Design the back of a fan: it closes the electronics room and is the only piece that the customer's bracket holds. The datum is the joint face with the housing.
- Housing: 100 mm register, 4 mm deep. Round its mouth runs a recess 2.7 mm wide and 1.5 mm deep, open toward the register, for a 100 × 2 mm O-ring. At the joint the housing is 109 mm round, with ears 10 mm wide at the screws and, on the cable side, a flat pad 44 mm wide and 55.5 mm from the axis.
- Four M4 screws on a 116 mm circle, at 45° to the cable side, enter the housing. Heads and serrated washers stand 3.9 mm high.
- Bracket: flat, with four M4 screws on a 58 mm circle at the same angles. They reach 5 mm in.
- Room: 22.5 mm behind the joint face, 200 mm across.
- Loads, at any axis angle: 29 N of pull, 0.33 N m of torque, up to 1.3 N m of bending.
- IP54, -25 to 60 °C; exposed metal earthed.
- 50,000 a year; our tools have no slides.

The bracket's screws must hold the whole fan without opening a path for water. Each therefore enters a foot 7 mm high behind the 3 mm plate. The thread is 6.2 mm deep for 5 mm of screw, and about 1.5 mm of metal stays closed beyond the drill's tip. The feet also keep the cover screws' heads 3.1 mm off the bracket.

Bending is the largest load, yet it pulls a screw by at most 1.3 / 0.058 = 22 N. Twelve ribs 3 mm high stiffen the plate. Four run through the feet toward the housing screws, along the load's path.

A 99.7 mm spigot centres the cover with 0.15 mm of play a side and closes the O-ring's recess on the inside. The flat joint face squeezes the ring from 2 to 1.5 mm.

Die-cast A380 gives plate, feet, ribs and spigot in one straight pull, and conducts to earth through the serrated washers. The bracket threads are drilled and tapped afterwards.

The part in CadQuery (millimetres):

```python
"""Cover. The joint face lies at z = -34; the bracket is toward -z and the cable side toward +x."""

from math import cos, hypot, radians, sin, tan
import cadquery as cq

RIM_Z = -34
ROOM_R = 50
WALL = 2.6
RIM_R = 54.5
FIN_T = 2.2
FIN_H = 3
CAST_DRAFT = 2
ROOT_FILLET = 1
EAR_R = 58
EAR_D = 10
EAR_HOLE = 4.5
COVER_T = 3
SPIGOT_H = 3.5
SPIGOT_PLAY = 0.15
RIBS, RIB_R = 12, (11, 51)
MOUNT_CIRCLE, MOUNT_THREAD, MOUNT_DRILL, FOOT_D, FOOT_H = 58, 6.2, 7.5, 10, 7  # 4 x M4 on PCD 58
PAD_X = 55.5
PAD_W = 44
CORE = {3: 2.5, 4: 3.3, 12: 10.5}  # tap drills


def polar(r, angle):
    return r * cos(radians(angle)), r * sin(radians(angle))


def lean(height, angle=CAST_DRAFT):
    return height * tan(radians(angle))


EARS = [polar(EAR_R, a) for a in range(45, 360, 90)]
FEET = [polar(MOUNT_CIRCLE / 2, a) for a in range(45, 360, 90)]


def turned(*corners):
    """A body turned about Z from corners (radius, height); a third number rounds that corner."""
    outline = cq.Sketch().polygon([c[:2] for c in (*corners, corners[0])])
    for u, v, radius in (c for c in corners if len(c) == 3):
        outline = outline.vertices(cq.selectors.NearestToPointSelector((u, v, 0))).fillet(radius).reset()
    return cq.Workplane("XZ").placeSketch(outline).revolve(360, (0, 0, 0), (0, 1, 0))


def drafted_discs(places, d, z, height):
    """Round bosses that hang down from z and narrow away from it."""
    boss = cq.Solid.makeCone(d / 2 - lean(height), d / 2, height, cq.Vector(0, 0, -height))
    return cq.Workplane("XY", origin=(0, 0, z)).pushPoints(places).eachpoint(lambda loc: boss.moved(loc))


def roots(part, z, inner, outer):
    """The edges at one height, between two radii."""

    def is_root(edge):
        middle = edge.positionAt(0.5)
        return abs(edge.Center().z - z) < 0.01 and inner < hypot(middle.x, middle.y) < outer

    return part.edges().filter(is_root)


def tapped_hole(d, thread, drill):
    """The room of a blind tapped hole, from z = 0 upward."""
    core = CORE[d] / 2
    return turned((0, 0), (d / 2, 0), (d / 2, thread), (core, thread), (core, drill), (0, drill + lean(core, 31)))


BACK_Z = RIM_Z - COVER_T
FOOT_Z = BACK_Z - FOOT_H


def cover_casting():
    spigot = ROOM_R - SPIGOT_PLAY
    plate = turned(
        (0, RIM_Z),
        (0, BACK_Z),
        (RIM_R - lean(COVER_T), BACK_Z),
        (RIM_R, RIM_Z),
        (spigot, RIM_Z, 0.5),
        (spigot - lean(SPIGOT_H, 3), RIM_Z + SPIGOT_H, 0.8),
        (spigot - WALL + lean(SPIGOT_H, 5), RIM_Z + SPIGOT_H, 0.8),
        (spigot - WALL, RIM_Z, 1),
    )
    ears = (
        cq.Workplane("XY", origin=(0, 0, RIM_Z))
        .polarArray(EAR_R - EAR_D / 2, 45, 360, len(EARS))
        .slot2D(2 * EAR_D, EAR_D)
        .extrude(-COVER_T, taper=CAST_DRAFT)
    )
    pad = (
        cq.Workplane("XY", origin=(PAD_X / 2, 0, RIM_Z))
        .placeSketch(cq.Sketch().rect(PAD_X, PAD_W).vertices().fillet(2).reset())
        .extrude(-COVER_T, taper=CAST_DRAFT)
    )
    # four of them run through the feet toward the screws
    ribs = (
        cq.Workplane("XY", origin=(0, 0, BACK_Z))
        .polarArray(sum(RIB_R) / 2, 45, 360, RIBS)
        .rect(RIB_R[1] - RIB_R[0], FIN_T)
        .extrude(-FIN_H, taper=2 * CAST_DRAFT)
    )
    feet = drafted_discs(FEET, FOOT_D, BACK_Z, FOOT_H)
    casting = plate.union(ears).union(pad).union(ribs).union(feet)
    casting = roots(casting, BACK_Z, 0, RIB_R[1] + 1).fillet(ROOT_FILLET)
    return casting.cut(drafted_discs(EARS, EAR_HOLE + 2 * lean(COVER_T), RIM_Z, COVER_T))


mount_hole = tapped_hole(4, MOUNT_THREAD, MOUNT_DRILL).val()
mount_holes = (
    cq.Workplane("XY", origin=(0, 0, FOOT_Z))
    .pushPoints(FEET)
    .eachpoint(lambda loc: mount_hole.moved(loc))
)

result = cover_casting().cut(mount_holes)
```
